- A drone lands on two of these; its cargo rack hangs from them.
- Datum: middle of the length. The axis lies 32 mm above the ground.
- Leg fittings at ±285 mm: eyes with a 36.3 mm bore, 44 mm long.
- Rack hangers at ±360 mm: the same bore, 30 mm long. Each eye has a level 6.1 mm cross hole for a fitted M6 bolt.
- Rubber soles with a 36 mm bore cover 30 to 260 mm and 382 to 612 mm on both sides of the middle.
- Worst load: on a 5 g landing each hanger brings 2.7 kN, 67 mm to one side of the axis. The skid must pass this twist to the leg fitting.
- Wet ground, grit and fertiliser.
- 120 a year.

The eyes and soles call for a straight round bar of 36 mm, 1,224 mm long so that the outer soles are backed to their ends. Tube does this with the least weight. It is sawn from 6061-T6, cross-drilled in a jig and anodised.

The twist sets the wall. 2.7 kN at 67 mm is 181 N m, which each hanger's bolt passes into the tube at two walls, 33 mm apart: 5.5 kN a side. On a 3 mm wall a 6 mm bolt bears at 305 MPa. A 2 mm wall would see 443 MPa, more than the roughly 390 MPa at which 6061-T6 holes start to stretch.

The four cross holes are 6.1 mm, a close fit on M6, because any slack there would let the rack rock. They lie in one plane, so a single jig setting drills them all.

The part in CadQuery (millimetres):

```python
"""Skid, drawn upright: its axis is z, with the middle of the length at z = 0; x is level in use."""

import cadquery as cq

RAIL_Y = 285
LEG_D = 36
SKID_WALL = 3
SKID_L = 1224
FITTED_HOLE = 6.1  # for the M6 bolts through the eyes of hangers and leg fittings, which pass the rack's twist into the skid and out again
HANGER_Y = 360
SIDES = (1, -1)

SKID_BOLTS = [s * y for y in (RAIL_Y, HANGER_Y) for s in SIDES]

tube = (
    cq.Workplane("XY")
    .workplane(offset=-SKID_L / 2)
    .circle(LEG_D / 2)
    .circle(LEG_D / 2 - SKID_WALL)
    .extrude(SKID_L)
)
cross_holes = (
    cq.Workplane("YZ")
    .pushPoints([(0, z) for z in SKID_BOLTS])
    .circle(FITTED_HOLE / 2)
    .extrude(LEG_D, both=True)
)

result = tube.cut(cross_holes)
```
